This plate closes the front half of a toy's handset; 50,000 a year. Datum: underside z 0, tail end y 0, centreline x 0.

The shell is 66 wide and 145 long with 1.5 mm walls. The plate covers its open underside from y 71.5 forward. Two 2.2 mm screws go up into pillars at (±27.4, 103) that end at z 17.2. The battery cover's tongues hook over the plate's rear edge at x ±24 to 29, above z 1.6. A finger needs a gap there, 19 wide, to y 82.5.

Two battery springs, 6 mm wide, screw down at (±16, 80.3), z 8.2, and push forward with up to 5.4 N each.

Four 1.3 mm wires leave at the front through a notch in the shell's lower edge, 7.7 wide there, at z 1.5, and 6.8 wide at its top, z 9.9. A clamp plate with two 2.2 mm screws, 12.4 apart, holds them at y 133, z 9.4. Children lift the toy by these wires: allow 20 N in any direction.

The tug on the wires decides the structure. Pulling straight down at the front edge, 20 N acts 42 mm ahead of the screws: 840 N mm. A bare HIPS plate 66 x 1.5 mm would see 34 MPa, more than it can take. Two ribs along the sides, in line with the screws and reaching z 13, bring this down to about 9 MPa. A cross rib at the front ties them together.

The clamp's two posts stand on the plate with a low saddle between them. It leaves 1.05 mm for the 1.3 mm wires, so they are squeezed. A tab fills the shell's notch below the wires.

Each battery spring sits on a post with a rib across it, between two cheeks that stop it from twisting. The handset's own screws sink into wells, so their heads stay out of the hand. Lips along the edges keep the plate in line with the shell.

HIPS moulds all this in one piece without slides.

The part in build123d (millimetres):

```python
"""Handset base. Three ribs take a tug on the wires to its two screws."""

import math
from build123d import *

THIN_WALL = 1.2
DRAFT = 1.0
RIB_DRAFT = 0.6
SHUT_DRAFT = 3.0  # where the mould's halves shut on each other
ROOT_R = 0.4
SMALL_PILOT_D, SMALL_CLEAR_D, SMALL_BOSS_D = 1.7, 2.4, 4.4
SIDES = (-1, 1)  # left, right
UP, DOWN = (0, 0, 1), (0, 0, -1)
CLAMP_PITCH = 12.4
CLAMP_GAP = 1.05
HAND_X = 33.0
HAND_LENGTH = 145.0
HAND_WALL = 1.5
BATTERY_SIZE, BATTERY_Y = (62.0, 22.0, 67.0), 1.9  # IEC 3R12, against the tail wall
POLE_X = 16.0
SCOOP_X = 9.5
SCOOP_Y = 82.5
CONTACT_WIDTH = 6.0
CONTACT_Y = 76.3
CONTACT_Z = 8.2
CONTACT_SCREW = 4.0
CONTACT_FLATS = (9.6, 14.6, 0.6, 14.0, 2.0)
BASE_Y, BASE_SCREW, BASE_SEAT_Z = 71.5, (27.4, 103.0), 16.0
BASE_RIB, SIDE_RIB_Y, SIDE_RIB_Z, CROSS_RIB_Y, CROSS_RIB_Z = 1.0, (79.5, 142.0), 13.0, 140.5, 8.0  # the base's ribs
HAND_CLAMP, WIRE_NOTCH_X = (0.0, 133.0, 9.4), 3.9


def lean(height, angle=DRAFT):
    return abs(height) * math.tan(math.radians(angle))


def span(middle, size):
    return middle - size / 2, middle + size / 2


def both(half):
    return -half, half


def sided(side, a, b):
    return tuple(sorted((side * a, side * b)))


def block(x, y, z, draft=DRAFT, corner=0.0, edge=0.0):
    """A drafted block: x by y at z[0], narrowing toward z[1]."""
    way = math.copysign(1, z[1] - z[0])
    with BuildPart() as part:
        with BuildSketch(Plane((sum(x) / 2, sum(y) / 2, z[0]), x_dir=(1, 0, 0), z_dir=(0, 0, way))):
            if corner:
                RectangleRounded(x[1] - x[0], y[1] - y[0], corner)
            else:
                Rectangle(x[1] - x[0], y[1] - y[0])
        extrude(amount=abs(z[1] - z[0]), taper=draft)
        if edge:
            fillet(part.faces().sort_by(Axis.Z)[-1 if way > 0 else 0].edges(), edge)
    return part.part


def flared(x, y, z, draft=DRAFT, corner=0.0):
    """A drafted block: x by y at z[0], widening toward z[1]."""
    more = lean(z[1] - z[0], draft)
    return block((x[0] - more, x[1] + more), (y[0] - more, y[1] + more), z[::-1], draft, corner)


def corners(shape, inside=True):
    """The edges at which two faces meet in a sharp inside corner, or in an outside one."""
    first, found = {}, ShapeList()
    for face in shape.faces():
        for edge in face.edges():
            normal = face.normal_at(edge @ 0.5)
            if edge in first and first[edge].cross(normal).dot(edge % 0.5) * (1 if inside else -1) > 0.3:
                found.append(edge)
            first[edge] = normal
    return found


def post(at, d, length, way=UP, draft=0.0):
    """A round post, d across at its start; a negative draft widens it."""
    plane = Plane(at, z_dir=way)
    if draft:
        return Solid.make_cone(d / 2, d / 2 - lean(length, draft), length, plane)
    return Solid.make_cylinder(d / 2, length, plane)


def clamp_seat(at, floor_z, turn):
    """Two screw posts, with the saddle between them on which the wires are squeezed."""
    with BuildPart() as seat:
        for side in SIDES:
            add(post((side * CLAMP_PITCH / 2, 0, 0), SMALL_BOSS_D + 0.2, at[2] - floor_z, DOWN, -DRAFT))
        add(flared(both(CLAMP_PITCH / 2), both(0.7), (-CLAMP_GAP, floor_z - at[2]), RIB_DRAFT))
        for side in SIDES:
            add(post((side * CLAMP_PITCH / 2, 0, 0), SMALL_PILOT_D, 7.5, DOWN), mode=Mode.SUBTRACT)
    return Pos(at) * Rot(0, 0, turn) * seat.part


def wire_notch(play=0.0):
    return block(both(WIRE_NOTCH_X - play), span(HAND_LENGTH, 7), (HAND_WALL - 1, HAND_CLAMP[2] + 0.5), SHUT_DRAFT)


def scoop(grow, z):
    """The room for a finger between the battery contacts."""
    return flared(both(SCOOP_X + grow), (BATTERY_Y + BATTERY_SIZE[2] + 0.5, SCOOP_Y + grow), z, RIB_DRAFT)


def base_well(side, grow=0.0):
    return post((side * BASE_SCREW[0], BASE_SCREW[1], BASE_SEAT_Z + grow), 4.7 + 1.6 * grow, BASE_SEAT_Z + grow + (-0.5 if grow == THIN_WALL else 1), DOWN, -RIB_DRAFT)


def handset_floor(y):
    """Part of the plate that closes the shell."""
    with BuildPart() as floor:
        add(block(both(HAND_X), (0, HAND_LENGTH), (HAND_WALL, 0), DRAFT, 2.6))
        add(block(both(HAND_X + 1), y, (-1, 3), 0), mode=Mode.INTERSECT)
    return floor.part


def floor_lip(side, y):
    return block(sided(side, HAND_X - HAND_WALL - 1.4, HAND_X - HAND_WALL - 0.2), y, (HAND_WALL - 0.3, HAND_WALL + 1.8), 3)


with BuildPart() as tab:  # it closes the shell's notch under the wires
    add(block(both(WIRE_NOTCH_X), (HAND_LENGTH - HAND_WALL - 0.2, HAND_LENGTH - 0.2), (HAND_WALL - 0.3, HAND_CLAMP[2] - CLAMP_GAP - 0.2)))
    add(wire_notch(0.2), mode=Mode.INTERSECT)
with BuildPart() as base:
    add(handset_floor((BASE_Y, HAND_LENGTH + 1)))
    add(flared(both(BASE_SCREW[0]), span(CROSS_RIB_Y, BASE_RIB), (CROSS_RIB_Z, 1), RIB_DRAFT))
    add([flared(span(side * BASE_SCREW[0], BASE_RIB), SIDE_RIB_Y, (SIDE_RIB_Z, 1), RIB_DRAFT) for side in SIDES])
    fillet(corners(base.part).group_by(Axis.Z)[0], ROOT_R)
    add(scoop(0, (HAND_WALL + 0.5, -1)), mode=Mode.SUBTRACT)
    add(clamp_seat(HAND_CLAMP, HAND_WALL - 0.5, 0))
    add(tab.part)
    for side in SIDES:
        add([floor_lip(side, y) for y in ((BASE_Y + 8, BASE_SCREW[1] - 6), (BASE_SCREW[1] + 6, HAND_LENGTH - 5))])
        seat = (side * POLE_X, CONTACT_Y + CONTACT_SCREW, CONTACT_Z)
        add(post(seat, SMALL_BOSS_D, CONTACT_Z - 1, DOWN, -DRAFT))
        add(flared(span(seat[0], CONTACT_WIDTH + 1), span(seat[1], 1.0), (CONTACT_Z, 1), RIB_DRAFT))
        for k in SIDES:  # two cheeks keep the contact straight
            add(flared(span(seat[0] + k * (CONTACT_WIDTH / 2 + 0.6), 1.0), (CONTACT_Y, CONTACT_Y + CONTACT_FLATS[0]), (CONTACT_Z + 0.9, 1), RIB_DRAFT))
        add(post(seat, SMALL_PILOT_D + 0.05, CONTACT_Z - HAND_WALL, DOWN, RIB_DRAFT), mode=Mode.SUBTRACT)
        add(base_well(side, THIN_WALL))
        add(base_well(side), mode=Mode.SUBTRACT)
        add(post((side * BASE_SCREW[0], BASE_SCREW[1], BASE_SEAT_Z - 1), SMALL_CLEAR_D, 4), mode=Mode.SUBTRACT)

result = base.part
```
